Two control boards of a car charger sit in front of its contactors. Design their support, removable to change a contactor.

Datum: the earthed mounting plate's face at a pillar's axis, x right, y up. The pillar is 118 mm high with an M4 thread in its top. The plate has M4 threads at (172, 8) and (172, 90). The lower board has M3 holes at (14, 6), (148, 6), (14, 96) and (148, 96), underside 128 mm from the plate.

Mains switchgear up to 74 mm high fills x -72 to 156, y 24 to 108, without gaps. The breaker, left of x -12, must stay reachable from the front. 500 V DC wiring on the right must be parted from it. An earth bar starts at x 198, a relay's foot at y 115.

Loads: the boards and hands pushing plugs in. Damp air, -25 to 40 °C. 3,000 a year.

The boards need a deck over the switchgear, and the mains needs a wall beside it. One bent sheet gives both: a deck of 170 x 114 mm, a leg at its right edge and a foot on the plate. It is laser-cut from 2 mm galvanised steel.

The leg runs the full 114 mm without openings. Screwed to the earthed plate, it shields the DC from the mains. It passes 4 mm from the end of the switchgear. It runs up to y 108, as far as the switchgear does: a sheet of 110 mm, ending at y 104, would leave the top 4 mm of the switchgear open to the DC side. It still clears the relay's foot by 7 mm. The relays' control leads and the surge protector's earth wire pass round the leg's upper edge. The wiring's designer is asked to lay both 4 mm further up, so that the edge doesn't chafe them.

A second leg on the left has no place, because the devices stand side by side. There the deck rests on the pillar, which stands below their row. The deck's left edge stops 4 mm short of the breaker.

The deck's underside is 118 mm up, which leaves 44 mm over the contactors for their wires. Pressed-in M3 standoffs, 10 mm long including the sheet, bring the board to 128 mm. Three M4 screws, all driven from the front, free the carrier.

The model, in OpenSCAD:

```openscad
// Board carrier. Holds the controllers in front of the contactors; its leg parts mains from DC.
// The pillar's axis stands at x = 32, y = 34 here; z = 0 is the mounting plate's face.

$fn = 96;

STOUT = 2;
CLEAR_4 = 4.5;
STANDOFF_HOLE_3 = 4.2;
CARRIER_LEFT = 24;
CARRIER_RIGHT = 194;
CARRIER_LOW = 28;
CARRIER_HIGH = 142;  // as far up as the switchgear
CARRIER_HEIGHT = 118;
CARRIER_FEET = [[204, 42], [204, 124]];
CARRIER_PILLAR = [32, 34];
CONTROL = [113, 85];
CONTROL_HOLES = [for (x = [-67, 67], y = [-45, 45]) [x, y]];

top = CARRIER_HEIGHT;
radius = STOUT;  // inside of the bends
eps = 0.01;

function arc(centre, r, from, to) =
    let (steps = $fn / 4)
    [for (i = [0 : steps])
        let (a = from + (to - from) * i / steps)
        centre + r * [cos(a), sin(a)]];

function about(centre, places) = [for (p = places) centre + p];

// Cylinders along z, from one height to another, open at both ends.
module holes(d, start, end, places) {
    for (p = places)
        translate([p[0], p[1], start - eps])
            cylinder(d = d, h = end - start + 2 * eps);
}

// Bent sheet seen from below: top, leg and foot.
module folded() {
    upper = [CARRIER_RIGHT - STOUT - radius, top - radius];
    lower = [CARRIER_RIGHT + radius, STOUT + radius];
    polygon(concat(
        [[CARRIER_LEFT, top]],
        arc(upper, radius, 90, 0),
        arc(lower, radius + STOUT, 180, 270),
        [[CARRIER_RIGHT + 18, 0], [CARRIER_RIGHT + 18, STOUT]],
        arc(lower, radius, 270, 180),
        arc(upper, radius + STOUT, 0, 90),
        [[CARRIER_LEFT, top + STOUT]]
    ));
}

module carrier() {
    difference() {
        translate([0, CARRIER_HIGH, 0])
            rotate([90, 0, 0])
                linear_extrude(CARRIER_HIGH - CARRIER_LOW)
                    folded();
        holes(CLEAR_4, 0, STOUT, CARRIER_FEET);
        holes(CLEAR_4, top, top + STOUT, [CARRIER_PILLAR]);
        holes(STANDOFF_HOLE_3, top, top + STOUT, about(CONTROL, CONTROL_HOLES));
    }
}

carrier();
```
